Four of these go into every toy quadcopter, 400,000 a year, each driving a rotor at up to 6,000 rpm. Heights are from the top of the lower bush. The shaft has a 3.4 mm collar ending at 0.8 mm, then a knurled seat of 2.1 mm up to 6.2 mm, then 1.96 mm. The upper bush starts at 9.7 mm and takes the rotor's lift, 0.40 N, through this part; shaft and gear together need 0.4 mm of end play, of which 0.2 mm is below the collar.

The nylon pinion has 10 teeth of module 0.3, 20 degrees, shifted by +0.35, stands from 0.3 to 4.7 mm, and is 10.8 mm away. Posts round the gear leave a radius of 9.9 mm, and a boss hangs down to 4.1 mm over its rim. A blocked rotor loads it with 7 mN m. It runs without grease.

The ratio has to let a fast little motor turn a slow propeller, so the wheel is as large as the posts allow: 62 teeth, 19.0 mm over the tips, with 0.4 mm to spare. Its shift of -0.35 answers the pinion's, and the teeth are 0.1 mm thinner to give backlash. Acetal moulds accurately and slides well on nylon.

A blocked rotor puts only 7 / 9.3 = 0.75 N on the teeth, so a 2 mm face is enough. The web is thinned to 0.9 mm and has five 3.6 mm holes, which save mass at the arm's end.

The hub is long, 8.7 mm, because it is also the thrust spacer: its foot rests on the collar and its top runs 0.2 mm below the upper bush. That saves a washer. The 2.06 mm bore presses onto the knurled seat over about 5 mm, which keeps the wheel square to the shaft.

The model, in FreeCAD:

```python
"""Gear, drawn at its height in the aircraft: the top of the lower bush is at z = 60.3 (DECK_TOP)."""

import math
import FreeCAD as App
import Part
from FreeCAD import Vector

DRAFT = 1.0
GRIP = 0.04
WALL = 0.9
MODULE = 0.3
GEAR_TEETH = 62
SHIFT = 0.35
DEDENDUM = 1.4
BACKLASH = 0.1
DECK_TOP = 60.3
TURRET_TOP = 72.9
BUSH_L = 2
END_PLAY = 0.4
TOP_BUSH = TURRET_TOP - WALL - BUSH_L
GEAR_SEAT_D = 2.1
SHAFT_COLLAR_H = 0.6
GEAR_LOW, GEAR_HUB_TOP = DECK_TOP + END_PLAY / 2 + SHAFT_COLLAR_H, TOP_BUSH - END_PLAY / 2
GEAR_W, WEB_D, GEAR_HUB_D, GEAR_FOOT_D = 2, 15.6, 3.8, 5.2


def polar(radius, degrees, z=0.0):
    return Vector(radius * math.cos(math.radians(degrees)), radius * math.sin(math.radians(degrees)), z)


def post(tip, root, diameter, draft=DRAFT):
    """An upright pin of that diameter at the level tip, growing by the draft toward the level root."""
    height = abs(root - tip)
    return Part.makeCone(diameter / 2, diameter / 2 + height * math.tan(math.radians(draft)), height,
                         Vector(0, 0, tip), Vector(0, 0, math.copysign(1, root - tip)))


def bore(mouth, end, diameter, lead_in=0.3):
    """An upright hole with a chamfered mouth."""
    r = diameter / 2
    chamfer = Part.makeCone(r + lead_in, r, lead_in, Vector(0, 0, mouth))
    hole = Part.makeCylinder(r, end - mouth - lead_in, Vector(0, 0, mouth + lead_in))
    return hole.fuse(chamfer)


def teeth(count, shift, thinned=0.0, z=0.0):
    """The outline of a 20 degree involute spur gear, with a tooth on +x."""
    angle, pitch = math.radians(20), MODULE * count / 2
    base, tip, root = pitch * math.cos(angle), pitch + MODULE * (1 + shift), pitch - MODULE * (DEDENDUM - shift)
    involute = lambda a: math.tan(a) - a
    thick = MODULE * (math.pi / 2 + 2 * shift * math.tan(angle)) - thinned
    half = lambda r: math.degrees(thick / 2 / pitch + involute(angle) - involute(math.acos(base / r)))
    middle, edges = (root + tip) / 2, []
    for k in range(count):
        at = 360 * k / count
        rising = [polar(r, at - half(r), z) for r in (root, middle, tip)]
        falling = [polar(r, at + half(r), z) for r in (tip, middle, root)]
        edges.append(Part.Arc(*rising).toShape())
        edges.append(Part.makeLine(rising[-1], falling[0]))
        edges.append(Part.Arc(*falling).toShape())
        edges.append(Part.makeLine(falling[-1], polar(root, at + 360 / count - half(root), z)))
    return Part.Face(Part.Wire(edges))


gear = teeth(GEAR_TEETH, -SHIFT, BACKLASH, GEAR_LOW).extrude(Vector(0, 0, GEAR_W))

recess = (GEAR_W - WALL) / 2
for z in (GEAR_LOW, GEAR_LOW + GEAR_W - recess):
    gear = gear.cut(Part.makeCylinder(WEB_D / 2, recess, Vector(0, 0, z)))
for k in range(5):
    gear = gear.cut(Part.makeCylinder(1.8, GEAR_W, polar(5.2, 72 * k, GEAR_LOW)))

hub = post(GEAR_HUB_TOP, GEAR_LOW + GEAR_W / 2, GEAR_HUB_D, DRAFT / 2)
foot = post(GEAR_LOW, GEAR_LOW + GEAR_W / 2, GEAR_FOOT_D)
gear = gear.multiFuse([hub, foot]).removeSplitter()
gear = gear.cut(bore(GEAR_LOW, GEAR_HUB_TOP, GEAR_SEAT_D - GRIP))

result = gear.removeSplitter()
Part.show(result)
```
